Two battery skids hang under the hull of a small ROV, each on two of these parts, one near the bow and one near the stern. The same part should fit all four places.

Seen along the vehicle, with the hull's axis as datum:
- hull: PVC tube, 110 mm outside;
- skid: PVC tube, 50 mm outside, its axis parallel and 101.2 mm away.

Along the vehicle, from the part's middle:
- a 7 mm tube with the battery's lead runs straight from hull to skid, 30 mm toward the stern, in the stern pair;
- a 4 mm dowel, standing 2.5 mm out of the hull, locates the bow pair 30 mm toward the bow;
- a guard's strap is bolted against the side through a bush of 11.8 mm, 18 mm toward the nearer end of the vehicle and 65.6 mm from the hull's axis.

The vehicle weighs 7.6 kg and stands on its skids. It works in sea water. Yearly need: 400.

Only 21.2 mm separates the two tubes, so a short solid block does the job. Milled from PVC plate, it is cemented to both, and its ends are hollowed to the tubes' radii plus 0.05 mm for the cement.

At 20 x 74 mm each seam has about 14 cm². A quarter of the vehicle's weight, 19 N, is nothing to that; the area is there for knocks on the guard's strap.

Bow and stern places need the bush on opposite sides of the middle, so there is a 12 mm hole at 18 mm each way. With these, one shape serves all four places. A third hole in the middle carries nothing. The holes lie halfway between the tubes, which leaves 4.6 mm of material on either side.

The lead's 7.1 mm hole runs right through at one end, 2.4 mm from the nearest bush hole. The dowel's blind hole lies at the other. The corners are rounded to 4 mm.

The part in FreeCAD (millimetres):

```python
"""Web. Joins a skid to the hull. The hull's axis is y, and the skid lies below it on -z."""

import math
import FreeCAD as App
import Part
from FreeCAD import Vector

HULL_Z = 110  # height of its axis
HULL_D = 110
CEMENT = 0.05  # gap under all that is solvent-cemented to the pipes
FERRULE_D = 7
WIRE_HOLE = FERRULE_D + 2 * CEMENT
DOWEL_D = 4
DOWEL_DEPTH = 2.7
DOWEL_HOLE = DOWEL_D + 2 * CEMENT
SKID_X = 55
SKID_D = 50
SKID_Z = SKID_D / 2
WEB_SPAN = math.hypot(SKID_X, HULL_Z - SKID_Z)  # between the axes of hull and skid
WEB_L = 74
WEB_T = 20
WEB_ROUND = 4
WEB_HOLES, WEB_HOLE_D, WEB_HOLE_PITCH = 3, 12, 18
WEB_HOLE_R = (HULL_D / 2 + WEB_SPAN - SKID_D / 2) / 2
WEB_WIRE_Y = 30  # way of the battery's lead; a dowel stands as far the other way
DRILL_POINT = 0.3  # a drill's cone, in diameters


def drilling(at, along, d, depth):
    """What a drill takes out: a hole with its point."""
    hole = Part.makeCylinder(d / 2, depth + 1, at - along, along)
    point = Part.makeCone(d / 2, 0, DRILL_POINT * d, at + along * depth, along)
    return hole.fuse(point)


web = Part.makeBox(WEB_T, WEB_L, WEB_SPAN, Vector(-WEB_T / 2, -WEB_L / 2, -WEB_SPAN))
web = web.makeFillet(WEB_ROUND, [e for e in web.Edges if e.BoundBox.ZLength > WEB_SPAN / 2])

cuts = [
    Part.makeCylinder(HULL_D / 2 + CEMENT, 2 * WEB_L, Vector(0, -WEB_L, 0), Vector(0, 1, 0)),
    Part.makeCylinder(SKID_D / 2 + CEMENT, 2 * WEB_L, Vector(0, -WEB_L, -WEB_SPAN), Vector(0, 1, 0)),
]
for i in range(WEB_HOLES):
    y = (i - (WEB_HOLES - 1) / 2) * WEB_HOLE_PITCH
    cuts.append(Part.makeCylinder(WEB_HOLE_D / 2, 2 * WEB_T, Vector(-WEB_T, y, -WEB_HOLE_R), Vector(1, 0, 0)))
cuts.append(drilling(Vector(0, WEB_WIRE_Y, 0), Vector(0, 0, -1), WIRE_HOLE, WEB_SPAN))
cuts.append(drilling(Vector(0, -WEB_WIRE_Y, -HULL_D / 2), Vector(0, 0, -1), DOWEL_HOLE, DOWEL_DEPTH))
for cut in cuts:
    web = web.cut(cut)

result = web
Part.show(result)
```
